Each side of a raise borer's base stands on a front link, and this upright plate is one of a pair that takes the link's 90 mm pin and passes its force back to the feed cylinder's foot. Measured rearward from the drill axis (y) and up from the foundation (z), the pin sits at -465/697, or at -445/470 or -400/245 when the frame leans, and pushes up to 705 kN into the plate. The plate joins a bed 100 mm thick (top at z 290, front end at y -315), a 100 mm deck that lies at z 470 with its shoulder at y -150, and a pedestal wall at y 270. It must clear a fixed ear (corner radius 70 mm about -550/230), and a cylinder down to z 579 and forward to y -175. The air is wet and gritty; 24 are needed a year.

The plate is the web of a girder, so it runs unbroken from the pin holes to the pedestal. Between bed and deck it is 180 mm high. At 40 mm thick its mean shear is 705,000 / (180 × 40) = 98 MPa, and the pin presses 705,000 / (90 × 40) = 196 MPa if this plate takes it alone. S355 plate carries both and welds well.

It is profile-cut. The three holes are bored and honed in line with the opposite plate after welding, since weld shrinkage would spoil holes finished earlier.

A step at y -150 lets the deck butt against a face of its full 100 mm, so the deck's force runs straight into the web. The front edge slopes back below z 470 and passes the fixed ear by 2.6 mm. The top edge rises only ahead of the cylinder. Above the top hole 53 mm of metal stands against the upward push.

The part in build123d (millimetres):

```python
"""Inner cheek, drawn lying flat: x here is the brief's y (rearward), y is its z (up), and the thickness runs from z = 0 to 40."""

from build123d import *

UP = (0, 0, 1)


def grid(xs, ys):
    return [(x, y) for x in xs for y in ys]


LINK_PIN = (-465, 697)
SPARE_PINS = [(-445, 470), (-400, 245)]  # the link is pinned lower as the derrick leans
MAIN_PIN = 90
CHEEK_FRONT = LINK_PIN[0] - 88
BED_Z = 190
BED_T = 100
BED_FRONT = -315
BED_TOP = BED_Z + BED_T
CHEEK_T = 40
CHEEK_TOP = 795
CHEEK_STEP = 470
ROD_DECK_T, ROD_DECK_Y = 100, (-325, -150)  # the tip of its tongue between the cheeks, and its shoulders
ROD_DECK_TOP = CHEEK_STEP + ROD_DECK_T
CHEEK_HOLES = grid((-395, -365, -335), [745]) + grid((-515, -485), [545])  # for hose clamps, in the outer plate only
COLUMN_Y = 450
PEDESTAL_W = 360
PEDESTAL_Y = COLUMN_Y - PEDESTAL_W / 2
POST_Y = -430
MOUNT_BOLTS = grid((POST_Y - 40, POST_Y + 40), (380, 595))


def outline(*corners):
    """A sketch through corners (x, y), or (x, y, radius) where rounded."""
    with BuildSketch(mode=Mode.PRIVATE) as sketch:
        with BuildLine():
            Polyline(*[c[:2] for c in corners], close=True)
        make_face()
        for corner in corners:
            if len(corner) > 2:
                fillet(sketch.vertices().sort_by_distance((*corner[:2], 0))[0], corner[2])
    return sketch.sketch


def plate(t, *corners):
    extrude(outline(*corners), t, dir=UP)


def rod(d, a, b, on=Plane.XY, at=((0, 0),), mode=Mode.ADD):
    """Round bosses from a to b along the plane's normal."""
    add([on * Pos(x, y, a) * Solid.make_cylinder(d / 2, b - a) for x, y in at], mode=mode)


def bore(d, a, b, on=Plane.XY, at=((0, 0),)):
    rod(d, a, b, on, at, Mode.SUBTRACT)


def holes(d, at, t):
    """Holes through a plate of thickness t."""
    bore(d, 0, t, at=at)


outer = False

step = ROD_DECK_Y[1]
with BuildPart() as part:
    plate(CHEEK_T, (CHEEK_FRONT, CHEEK_TOP, 80), (CHEEK_FRONT, 470, 150), (-452, 165, 55), (BED_FRONT, 165, 24), (BED_FRONT, BED_TOP), (PEDESTAL_Y, BED_TOP), (PEDESTAL_Y, CHEEK_STEP),
          (step, CHEEK_STEP), (step, ROD_DECK_TOP), (-210, ROD_DECK_TOP, 150), (-290, 642, 80), (-310, CHEEK_TOP))
    holes(MAIN_PIN, [LINK_PIN, *SPARE_PINS], CHEEK_T)
    if outer:  # holes of the pair's outer plate; this one has none of them
        holes(20, MOUNT_BOLTS, CHEEK_T)
        holes(12, CHEEK_HOLES, CHEEK_T)
        holes(70, [(-90, 400), (110, 400)], CHEEK_T)

result = part.part
```
